- Job: the floor of a hexacopter's body, which ties arms, landing legs and cover posts together. Datum: its centre; x at 0 degrees.
- Six arm brackets, every 60 degrees from 0: M3 threads at radii 106.5 and 117.5, 15 mm either side. A tongue 20 mm wide reaches down 2.5 mm between radii 117 and 123.3. 
- Six posts, M3 thread: radius 114.4 at 30, 150, 210 and 330 degrees; 128.4 at 90 and 270. Each has a toe 7 mm wide, 1.8 deep, starting 5.2 outside its thread.
- Four leg sockets at (±87.8, ±43.6): M3 holes 16 x 37 mm apart, the short side pointing outward at 55.5 degrees to x. Each has a flange of 29 x 46 mm. A hard landing tips it outward with 15.5 N m.
- Circuit board: four M3 at radius 41, at 30, 150, 210 and 330 degrees.
- Cable grommet for a 16 mm hole in 2 mm sheet, at (6, -106).
- Room: a twelve-sided cover, 245.6 across flats, with noses 82.6 wide reaching y = ±136.8.
- 300 a year.

Every interface is a hole or a notch in one flat face, so this is a laser-cut sheet of 6061-T6, anodised. The grommet asks for 2 mm. A leg's 15.5 N m bends the sheet along both 46 mm sides of its flange: 15,500 / (2 x 46 x 2²/6) is about 250 MPa. That is below the 276 MPa at which 6061-T6 typically yields, but above the 240 MPa guaranteed for sheet, so a drop test must confirm it.

The outline follows the cover and stays 1.2 mm inside its flats. Six notches, 20.2 mm wide and open to the edge, take the bracket tongues with 0.1 mm a side. They hold each bracket sideways, but only 4.6 mm of a tongue's length lies in the sheet, and there 0.2 mm of play would let it turn 2.5 degrees or more either way. The four screws set the arm's direction: each sits 16 mm from the middle of their pattern with 0.1 mm of play round it, which is 0.4 degrees either way, so the 3.2 mm holes must not be made looser. Notches of 7.2 mm take the post toes and keep each post from turning on its one screw.

Weight comes out where little load passes: a 74 mm hole in the middle, six windows between radii 44 and 92 behind the brackets, and one more in the tail. The metal left between the windows carries the leg sockets, and the ring round the middle hole carries the board's screws.

The model, in FreeCAD:

```python
"""Lower plate."""

import math
import FreeCAD as App
import Part
from FreeCAD import Vector

ARMS = 6
FOLD_R, FOLD_Z = 128, 468  # fold pin: radius and height
PLATE, CENTRE_WINDOW, LEG_WINDOW = 2, 74, 18
M3_CLEAR = 3.2
BRACKET_BACK = -26
BRACKET_FOOT = -6
TONGUE_W = 20
BRACKET_FEET = [(x, y) for x in (-10.5, -21.5) for y in (-15, 15)]
DECK_Z = FOLD_Z + BRACKET_FOOT
SKIRT, NOSE, NOSE_W = 124, 138, 85
POST_W = 7
POST_SCREW = 9.6
TOE_NOTCH = 6.4
POSTS = [(angle, NOSE if angle % 90 == 0 else SKIRT) for angle in range(30, 360, 60)]
LEG_LEAN = 13.3
LEG_SPREAD = 18.5
LEG_BEND_R = 40
SKID_X, SKID_Z, SKID_HALF = 193, 15, 141
FLANGE_HOLES = [(x, y) for x in (-8, 8) for y in (-18.5, 18.5)]
POWER_SCREWS = [(angle, 41) for angle in (30, 150, 210, 330)]
GROMMET_AT, GROMMET_HOLE = (6, -106), 16
ORIGIN, UP = Vector(0, 0, 0), Vector(0, 0, 1)


def sin(angle):
    return math.sin(math.radians(angle))


def cos(angle):
    return math.cos(math.radians(angle))


def tan(angle):
    return math.tan(math.radians(angle))


def turned(point, angle):
    return (point[0] * cos(angle) - point[1] * sin(angle), point[0] * sin(angle) + point[1] * cos(angle))


def mirrored(half):
    """The corners on the right of the y axis, and back down the left."""
    return half + [(-x, *rest) for x, *rest in reversed(half) if x]


def outline(corners):
    """A face through corners (x, y) or (x, y, radius)."""
    points, runs = [Vector(corner[0], corner[1], 0) for corner in corners], []
    for k, (corner, at) in enumerate(zip(corners, points)):
        back = (points[k - 1] - at).normalize()
        ahead = (points[(k + 1) % len(points)] - at).normalize()
        radius, half = corner[2] if len(corner) > 2 else 0, math.degrees(back.getAngle(ahead)) / 2
        if radius:
            middle = (back + ahead).normalize() * (radius / sin(half) - radius)
            runs.append([at + back * (radius / tan(half)), at + middle, at + ahead * (radius / tan(half))])
        else:
            runs.append([at])
    edges = []
    for run, following in zip(runs, runs[1:] + runs[:1]):
        if len(run) > 1:
            edges.append(Part.Arc(*run).toShape())
        edges.append(Part.LineSegment(run[-1], following[0]).toShape())
    return Part.Face(Part.Wire(edges))


def plate_outline(gap):
    """Twelve sides and two noses, a gap inside the canopy's rim."""
    half = NOSE_W / 2 - gap - 0.5
    side = SKIRT - gap
    corner = (side, side * tan(15))
    quarter = [
        (*corner, 11 - gap),
        (*turned(corner, 30), 11 - gap),
        (half, (side - half * cos(60)) / sin(60), 2),  # where the nose leaves the rim
        (half, NOSE - gap, 11 - gap),
    ]
    return outline(both_sides(mirrored(quarter)))


def frame_holes(on_bracket):
    holes = [turned((FOLD_R + x, y), 60 * k) for k in range(ARMS) for x, y in on_bracket]
    return holes + [turned((rim - POST_SCREW, 0), angle) for angle, rim in POSTS]


def lower_holes():
    legs = [place.multVec(Vector(x, y, 0)) for place in FLANGE_PLACES for x, y in FLANGE_HOLES]
    return frame_holes(BRACKET_FEET) + [(at.x, at.y) for at in legs] + [turned((r, 0), angle) for angle, r in POWER_SCREWS]


def both_sides(half):
    """The corners on one side of the x axis, and back along the other."""
    return half + [(x, -y, *rest) for x, y, *rest in reversed(half) if y]


def window(corners):
    """A cutter through the plate, 1 mm proud on both faces."""
    return outline(corners).translated(Vector(0, 0, -1)).extrude(Vector(0, 0, PLATE + 2))


def hole(x, y, diameter):
    return Part.makeCylinder(diameter / 2, PLATE + 2, Vector(x, y, -1))


LEG_CORNER = SKID_HALF + LEG_BEND_R * tan(45 + LEG_SPREAD / 2)
CORNERS = [(1, -1), (-1, 1), (1, 1), (-1, -1)]
PLATE_UNDER = DECK_Z - PLATE


def leg_point(z, sx=1, sy=1):
    rise = (z - SKID_Z) / cos(LEG_LEAN)
    return Vector(sx * (SKID_X - rise * sin(LEG_LEAN)), sy * (LEG_CORNER - rise * tan(LEG_SPREAD)), z)


def leg_way(sx=1, sy=1):
    return (leg_point(100, sx, sy) - leg_point(0, sx, sy)).normalize()


def leg_outward(sx, sy):
    way = leg_way(sx, sy)
    return Vector(-way.x, -way.y, 0).normalize()


FLANGE_PLACES = [App.Placement(leg_point(PLATE_UNDER, *c), App.Rotation(Vector(1, 0, 0), leg_outward(*c))) for c in CORNERS]

slot = TONGUE_W / 2 + 0.1
plate = plate_outline(2.4).extrude(Vector(0, 0, PLATE))

cutters = []
arm_window = window(both_sides([(44, 21.5, 3), (60, 29, 5), (91, 16, 5)]))
tongue_slot = window(both_sides([(FOLD_R + BRACKET_BACK, slot, 3), (SKIRT, slot)]))  # takes the bracket's tongue
for k in range(ARMS):
    cutters.append(arm_window.rotated(ORIGIN, UP, 60 * k))
    cutters.append(tongue_slot.rotated(ORIGIN, UP, 60 * k))
cutters.append(window(mirrored([(7, 76, 3), (28, 92, 5), (28, 120, 5)])))
for angle, rim in POSTS:
    notch = Part.makeBox(2 * TOE_NOTCH, POST_W + 0.2, PLATE + 2, Vector(rim - TOE_NOTCH, -(POST_W + 0.2) / 2, -1))
    cutters.append(notch.rotated(ORIGIN, UP, angle))
cutters.append(hole(0, 0, CENTRE_WINDOW))
cutters += [hole(place.Base.x, place.Base.y, LEG_WINDOW) for place in FLANGE_PLACES]
cutters.append(hole(*GROMMET_AT, GROMMET_HOLE))
cutters += [hole(x, y, M3_CLEAR) for x, y in lower_holes()]

result = plate.cut(cutters)
Part.show(result)
```
